At the ends of travel of a robot's shoulder and elbow, a lug runs up to the lower arm. Normally software stops it first. I need a buffer to soften the contact when it doesn't; it may be scrapped after a hard blow, so changing it must be quick.

Each buffer sits on the floor of a round recess, 38 mm in diameter, with an M6 thread, 12 deep, in its centre. Behind the buffer the recess's wall stands 21 mm high; the front is open. The lug comes from the front at up to 0.53 m/s. That is at the shoulder, where the buffers lie 170 mm from the axis and a 20 kg payload can be 1.7 m from it. Its near edge passes between 3 and 12 mm above the floor, depending on the joint. Other metal begins 35 mm above the floor. Expect oil mist and dust. Every robot has four, so 1,600 a year.

Oil mist points to NBR, and 1,600 a year justifies a simple mould. The pad is one shape for all four places.

Its back is round, 18.8 mm in radius, and lies against the recess's wall with 0.2 mm to spare. A light blow therefore goes into the casting behind and not only into the screw. The front is flat and 26 mm wide, 13 mm ahead of the screw's axis. At 24 mm high, the pad faces the lug over at least 10 mm at either joint.

Rubber under a screw head creeps and the screw comes loose. The hole is therefore moulded for a steel sleeve, 9 mm outside and 15 mm high, which the screw clamps; the hole is up to 0.5 mm smaller and grips it. Above the sleeve a 13 mm recess takes the washer and head, which end 1.4 mm below the top. One M6 screw changes the pad. Draft of 2° on the flat faces, 1.1° on the back and at least 0.6° in the hole, and rounded edges let it leave the mould.

After a full-speed blow, though, a steel screw would make the change slow. The payload alone then brings 20 × (0.53 × 1,700 / 170)² / 2, or about 280 J. The 6.4 mm between the pad's front and the washer can take less than 100 J before the force reaches the 15 kN that shears an M6 screw of class 12.9, and the stump would stay in the arm. The screw is therefore an M6 x 25 socket cap screw of polyamide. It only keeps the pad in its place, breaks at about 1 kN (20 mm² at some 50 N/mm²) without harm to the thread, and leaves a soft stump that an extractor turns out. It is tightened to only 0.5 N m, and without threadlocker, which can crack plastics. Polyamide creeps too, so the screw's tightness is checked at each service.

The model, in CadQuery:

```python
"""Stop pad. A crash buffer, changed after it has been struck. Its round back lies against the wall of its recess, which is the solid stop."""

import cadquery as cq

PAD_SIZE = (26, 24)
PAD_SEAT = 38
PAD_SLEEVE = (6.4, 9, 15)  # bore, outside, height: the screw, of polyamide so that it breaks harmlessly, clamps through it

(side, high), (_, sleeve, web), back = PAD_SIZE, PAD_SLEEVE, PAD_SEAT / 2 - 0.2

oblong = cq.Sketch().rect(side, side + 14).vertices().fillet(6)

seat = (
    cq.Workplane("XZ")
    .polyline([(0, 0), (back, 0), (back - 0.5, high + 1), (0, high + 1)])
    .close()
    .revolve(360, (0, 0, 0), (0, 1, 0))
)

bore = (
    cq.Workplane("XZ")
    .polyline(
        [
            (0, -1),
            (sleeve / 2 - 0.25, -1),
            (sleeve / 2 - 0.08, web),
            (6.5, web),
            (6.8, high + 1),
            (0, high + 1),
        ]
    )
    .close()
    .revolve(360, (0, 0, 0), (0, 1, 0))
)

pad = (
    cq.Workplane("XY", origin=(0, 7, 0))
    .placeSketch(oblong)
    .extrude(high, taper=2)
    .faces(">Z")
    .edges()
    .fillet(2)
    .intersect(seat)
    .cut(bore)
)

result = pad
```
